Behind a robot's slide, a gearbox must be held so that its belt pulley runs between the gearbox and the slide. Positions are from the shaft's axis, seen from the slide. Four posts, each with a bolt hole for M6, end 43 mm behind the slide: two idler axles 49 right, 46.4 up and down, and two spacers 48 left, 32 up and down. The gearbox has a 60 mm spigot, 3 high, and four M6 threads, 10 deep, on a 70 mm circle; a 36 mm hub turns on its shaft. The belt pulls the shaft toward the idlers with 900 N, 28 mm in front of the gearbox's face, and peak torque is 20 N m. Gearbox and motor weigh 7.4 kg and hang on the far side. The slide is itself moved quickly, so weight counts. Yearly number: 300.

The belt load tilts the gearbox: 900 N at 22 mm from the plate's middle is 20 N m. Across posts 97 mm apart that is only about 200 N a side, so a 12 mm plate in 6061-T6 is enough and stays light. It is laser-cut, and then the gearbox's seat and the holes are milled.

The outline is a trapezium that follows the four bolts, with 9 to 12 mm beyond each hole's centre. It is narrower at the left, where the spacers stand closer together.

A 60 mm recess, 4 deep, centres the spigot, and a 42 mm passage clears the hub by 3 mm all round. The gearbox's screws go in from the pulley side. Their heads are sunk 8 mm, so they stay 2 mm below the surface and clear of the pulley. With M6 x 12 screws this leaves 4 mm under each head and 8 mm in the gearbox's thread.

The model, in build123d:

```python
"""Main gear plate. The gearbox's shaft stands at x = -120, z = 200; seen from the slide x runs right and z up, and the face toward the slide is y = 0."""

import math
from collections import namedtuple
from build123d import *

def grid(us, vs):
    return [(u, v) for u in us for v in vs]


def row(count, pitch, middle=0):
    return [middle + (k - (count - 1) / 2) * pitch for k in range(count)]


def ring(circle, centre=(0, 0)):
    return grid(*(row(2, circle / math.sqrt(2), c) for c in centre))


Thread = namedtuple("Thread", "pitch clear head key sink")  # ISO 261, ISO 273, ISO 4762
METRIC = {3: Thread(0.5, 3.4, 5.5, 2.5, 6.5), 4: Thread(0.7, 4.5, 7, 3, 7.5), 5: Thread(0.8, 5.5, 8.5, 4, 9.5), 6: Thread(1, 6.6, 10, 5, 11),
          8: Thread(1.25, 9, 13, 6, 15), 10: Thread(1.5, 11, 16, 8, 18), 12: Thread(1.75, 13.5, 18, 10, 20), 16: Thread(2, 17.5, 24, 14, 26),
          20: Thread(2.5, 22, 30, 17, 33)}
Flange = namedtuple("Flange", "spigot circle screw shaft shaft_l")
GEAR_FACES = {60: Flange(40, 52, 5, 14, 35), 80: Flange(60, 70, 6, 20, 40)}
SHOULDER = 4
MODULE = 2
PINION_TEETH = 25
PINION_R = MODULE * PINION_TEETH / 2
Pinion = namedtuple("Pinion", "hub start end floor washer")
PINIONS = {60: Pinion(28, 20, 42, 35.5, 22), 80: Pinion(36, 30, 52, 41, 28)}
BELT_PITCH = 5
BELT_BACK = 0.9
PULLEY_TEETH = 32
PULLEY_R = BELT_PITCH * PULLEY_TEETH / math.tau
LEAD_IN = 0.5
KICK_RACK_Z = 35
KICK_MOTOR_Z = KICK_RACK_Z - PINION_R
BELT_X = -50
IDLER_R = 20
IDLER_X, IDLER_RISE = BELT_X - BELT_BACK - IDLER_R, PULLEY_R + BELT_BACK + IDLER_R
GEAR_PLATE_T = 12
Stop = namedtuple("Stop", "buffer screws dowels")  # length of a stop bar's buffers, pitch of its screws and of its dowels
Side = namedtuple("Side", "x gear guide belt kick_blocks arm_blocks pulley pillars switch outline kick lift arm_z arm_l arm_d anchors motor ridge stop")
SIDES = {
    "main": Side(x=-545, gear=80, guide=20, belt=25, kick_blocks=(-55, 55), arm_blocks=(58, 223), pulley=(-120, 200), pillars=(-168, 32), switch=(-26, -128),
                 outline=[(-94, -104), (-36, -104), (-36, -148), (40, -148), (40, -104), (93, -104), (93, 280), (-150, 280), (-180, 256), (-180, 140), (-94, 108)],
                 kick=(-470, 130), lift=(-800, 200), arm_z=2210, arm_l=1467, arm_d=60, anchors=(88, 1433), motor=(56, KICK_MOTOR_Z), ridge=(22, 25), stop=Stop(60, 54, 119)),
    "runner": Side(x=-176, gear=60, guide=15, belt=16, kick_blocks=(-71, 42), arm_blocks=(-39, 25), pulley=(-90, -7), pillars=(-122, 36), switch=(-34, -124),
                   outline=[(-131, -104), (-82, -104), (-82, -278), (-54, -344), (4, -344), (4, -104), (80, -104),
                            (80, 108), (40, 108), (40, 178), (-76, 178), (-76, 108), (-131, 108)],
                   kick=(-600, 5), lift=(-730, 320), arm_z=2065, arm_l=1327, arm_d=40, anchors=(33, 1293), motor=(52, KICK_MOTOR_Z), ridge=(-23, -17), stop=Stop(40, 30, 60))}
MAIN, RUNNER = SIDES.values()
WAYS = {"+X": (1, 0, 0), "-X": (-1, 0, 0), "+Y": (0, 1, 0), "-Y": (0, -1, 0), "+Z": (0, 0, 1), "-Z": (0, 0, -1)}
CUT = Mode.SUBTRACT
HERE = (Location(),)
MIDDLE = [(0, 0)]


def across(axis, level):
    """The sketch plane across an axis; its coordinates are the other two, in the order x, y, z."""
    return {"X": Plane.YZ.offset(level), "Y": Plane.XZ.offset(-level), "Z": Plane.XY.offset(level)}[axis]


def frame(origin, x, z):
    return Location(Plane(origin, x_dir=WAYS[x], z_dir=WAYS[z]))


def facing(way, level, spots=MIDDLE):
    """Places on a face that looks that way, for holes and for the screws in them."""
    return [frame(across(way[1], level).from_local_coords(spot), "+Y" if way[1] == "X" else "+X", way) for spot in spots]


def box(u0, u1, v0, v1):
    return [(u0, v0), (u1, v0), (u1, v1), (u0, v1)]


def outline(plane, corners, radius=0):
    """A sketch through corners (u, v) or (u, v, radius)."""
    points, ends = [Vector(c[:2]) for c in corners], []
    with BuildSketch(plane) as sketch:
        with BuildLine():
            for k, p in enumerate(points):
                r = corners[k][2] if len(corners[k]) > 2 else radius
                a, b = ((points[(k + step) % len(points)] - p).normalized() for step in (-1, 1))
                half = math.radians(a.get_angle(b)) / 2
                ends.append([p + side * (r / math.tan(half)) for side in (a, b)])
                if r:
                    ThreePointArc(ends[-1][0], p + (a + b).normalized() * (r / math.sin(half) - r), ends[-1][1])
            for (_, start), (end, _) in zip(ends, ends[1:] + ends[:1]):
                if (end - start).length > 1e-5:
                    Line(start, end)
        make_face()
    return sketch.sketch


def pad(axis, start, end, corners, radius=0, mode=Mode.ADD):
    extrude(outline(across(axis, start), corners, radius), end - start, dir=WAYS["+" + axis], mode=mode)


def turned(profile, places=HERE, mode=Mode.ADD):
    """A profile (radius, z) revolved about the z of each place."""
    solid = revolve(outline(Plane.XZ, profile), Axis.Z, mode=Mode.PRIVATE)
    with Locations(*places):
        add(solid, mode=mode)


def barrel(d, start, end, places=HERE, mode=Mode.ADD, bore=0):
    turned(box(bore / 2, d / 2, start, end), places, mode)


def drill(places, d, depth):
    barrel(d, -depth, 0, places, CUT)


def clear(places, thread, depth, sink=0):
    """Clearance holes, counterbored for socket heads if sink is given."""
    drill(places, METRIC[thread].clear, depth)
    if sink:
        drill(places, METRIC[thread].sink, sink)


def gear_sink(size, thick):
    """The counterbore that leaves a gearbox's screw 8 in its thread."""
    return thick + 8 - gear_screw(size, thick)


def gear_screw(size, thick):
    return max(length for length in (12, 16, 20) if length - 8 < thick - GEAR_FACES[size].screw)


def gear_seat(size, way, level, centre, thick):
    """Spigot recess, passage for the hub, and screws sunk into the far side."""
    face, (seat,) = GEAR_FACES[size], facing(way, level, [centre])
    r, passage = face.spigot / 2, PINIONS[size].hub / 2 + 3
    turned([(0, 0), (r + LEAD_IN, 0), (r, -LEAD_IN), (r, -SHOULDER), (passage, -SHOULDER), (passage, -thick), (0, -thick)], [seat], CUT)
    clear([seat * p for p in facing("-Z", -thick, ring(face.circle))], face.screw, thick, gear_sink(size, thick))


def idler_spots(s):
    return grid((IDLER_X,), row(2, 2 * IDLER_RISE, s.pulley[1]))


def pillar_spots(s):
    return grid((s.pillars[0],), row(2, 2 * s.pillars[1], s.pulley[1]))


def gear_plate(s):
    (_, z), left, right, margin = s.pulley, s.pillars[0] - 9, max(IDLER_X + 12, s.pulley[0] + s.gear / 2 + 3), 11
    pad("Y", 0, GEAR_PLATE_T, [(left, z - s.pillars[1] - margin), (right, z - IDLER_RISE - margin), (right, z + IDLER_RISE + margin), (left, z + s.pillars[1] + margin)], 8)
    gear_seat(s.gear, "+Y", GEAR_PLATE_T, s.pulley, GEAR_PLATE_T)
    clear(facing("+Y", GEAR_PLATE_T, idler_spots(s) + pillar_spots(s)), 6, GEAR_PLATE_T)


with BuildPart() as p:
    gear_plate(MAIN)

result = p.part
```
